- Links a small air piston to two levers that lie opposite each other; 10,000 a year.
- Datum: top of the washer on the piston, Z 0, jaws open. The stroke is 5.66 mm downward.
- Below: washer 0.5 mm thick with a 2.7 mm hole, then a blind M2.5 thread from Z −1.5 to −6.2.
- Around it: a 4 mm guide bore and a lip seal for a 4 mm rod, 3.65 mm across the free lip. Above them a circlip, which comes up to Z 12.1 when the piston is down.
- Levers: 3 mm thick, with round ends of 2.98 mm centred at Z 15.3. The centres stay 2.8 to 3.4 mm from the axis.
- Room: 5 mm radius beside the open jaws; Z 21 under the shut ones.
- Load: 120 N push, 81 N pull.
- It goes in from above, through seal and circlip, tightened to 0.3 N m. The levers come after it, from the sides. Its angle cannot be controlled.

Since the rod's angle is left to chance, the levers get a ring groove, which makes the whole piece round and a job for the lathe. Seal and lobes both rub on it, so I take 420 stainless, hardened above the thread and ground to 3.95 mm.

The groove is 3 mm wide between flanges of 7.8 mm and 1.2 mm thick. These still reach past the lobes' centres at both ends of the stroke. The core is 2.4 mm, just inside the lobes' closest approach. Tightening loads it most: 16 × 300 / (π × 2.4³) = 110 MPa in torsion.

The M2.5 stud is 5.5 mm long and ends short of the thread's bottom, so the shoulder clamps the washer. That shoulder is 3.5 mm across and widens over 0.6 mm, so it opens the seal's lip without cutting it. A boss on top has a socket for a 2 mm hexagon key.

The part in FreeCAD (millimetres):

```python
"""Piston rod. Origin: the shoulder that clamps the washer on the piston's insert."""

import FreeCAD as App
import Part
from FreeCAD import Vector
from math import asin, cos, degrees, radians, sin, tan

PLAY = 0.05  # ground or reamed running fits
EDGE = 0.3  # edge radii and lead-ins
DRILL_POINT = 140
JAW_STROKE = 3
PIVOT_Z = 40.1
ROD_ARM, JAW_ARM = 7.4, 4
LOBE_SLOT = 3
OPEN_SWING = degrees(asin(JAW_STROKE / 2 / JAW_ARM))
ROD_LOBE_Z = PIVOT_Z + ROD_ARM * sin(radians(OPEN_SWING))
PISTON_Z = 19.7
PISTON_GROOVE_W = 1.8
STUD_D = 2.5
STUD_L = 5.5
WASHER_T = 0.5
FLANGE_H = 1.4
CROWN_H = 4.2
CROWN_Z = PISTON_Z + FLANGE_H + PISTON_GROOVE_W
WASHER_Z = CROWN_Z + CROWN_H
GLAND_Z = WASHER_Z + WASHER_T
ROD_BORE = 4
ROD_D = ROD_BORE - PLAY
ROD_SHOULDER_D, ROD_LEAD_L = 3.5, 0.6
HEAD_D, HEAD_FLANGE, HEAD_NECK_D = 7.8, 1.2, 2.4
HEAD_GROOVE_Z = ROD_LOBE_Z - LOBE_SLOT / 2 - GLAND_Z
HEAD_Z, HEAD_TOP = HEAD_GROOVE_Z - HEAD_FLANGE, HEAD_GROOVE_Z + LOBE_SLOT + HEAD_FLANGE
SOCKET_BOSS_D, ROD_TOP = 5, HEAD_TOP + 2
SOCKET_AF, SOCKET_DEPTH, SOCKET_PILOT = 2, 1.6, 2  # for a 2 mm hexagon key


def half_section(*points):
    """Half the section of a round piece, as (radius, z)."""
    corners = [Vector(x, 0, z) for x, z in points]
    return Part.Face(Part.makePolygon(corners + corners[:1]))


def hexagon(across_flats, z):
    radius = across_flats / 2 / cos(radians(30))
    corners = [Vector(radius * cos(radians(a)), radius * sin(radians(a)), z) for a in range(0, 360, 60)]
    return Part.Face(Part.makePolygon(corners + corners[:1]))


r, head, neck, boss = ROD_D / 2, HEAD_D / 2, HEAD_NECK_D / 2, SOCKET_BOSS_D / 2
groove_top = HEAD_GROOVE_Z + LOBE_SLOT
pilot = SOCKET_AF / 2
point = pilot / tan(radians(DRILL_POINT / 2))
section = half_section(
    (0, -STUD_L), (STUD_D / 2 - EDGE, -STUD_L), (STUD_D / 2, EDGE - STUD_L),
    (STUD_D / 2, 0), (ROD_SHOULDER_D / 2, 0), (r, ROD_LEAD_L), (r, HEAD_Z),
    (head - EDGE, HEAD_Z), (head, HEAD_Z + EDGE),
    (head, HEAD_GROOVE_Z - EDGE), (head - EDGE, HEAD_GROOVE_Z),
    (neck, HEAD_GROOVE_Z), (neck, groove_top),
    (head - EDGE, groove_top), (head, groove_top + EDGE),
    (head, HEAD_TOP - EDGE), (head - EDGE, HEAD_TOP),
    (boss, HEAD_TOP), (boss, ROD_TOP - EDGE), (boss - EDGE, ROD_TOP),
    # Countersunk pilot hole with the drill's point
    (pilot + EDGE, ROD_TOP), (pilot, ROD_TOP - EDGE),
    (pilot, ROD_TOP - SOCKET_PILOT), (0, ROD_TOP - SOCKET_PILOT - point),
)
rod = section.revolve(Vector(0, 0, 0), Vector(0, 0, 1), 360)

# Hexagon socket, by which the rod is tightened to 0.3 N m
socket = hexagon(SOCKET_AF, ROD_TOP).extrude(Vector(0, 0, -SOCKET_DEPTH))
rod = rod.cut(socket).removeSplitter()

result = rod
Part.show(result)
```
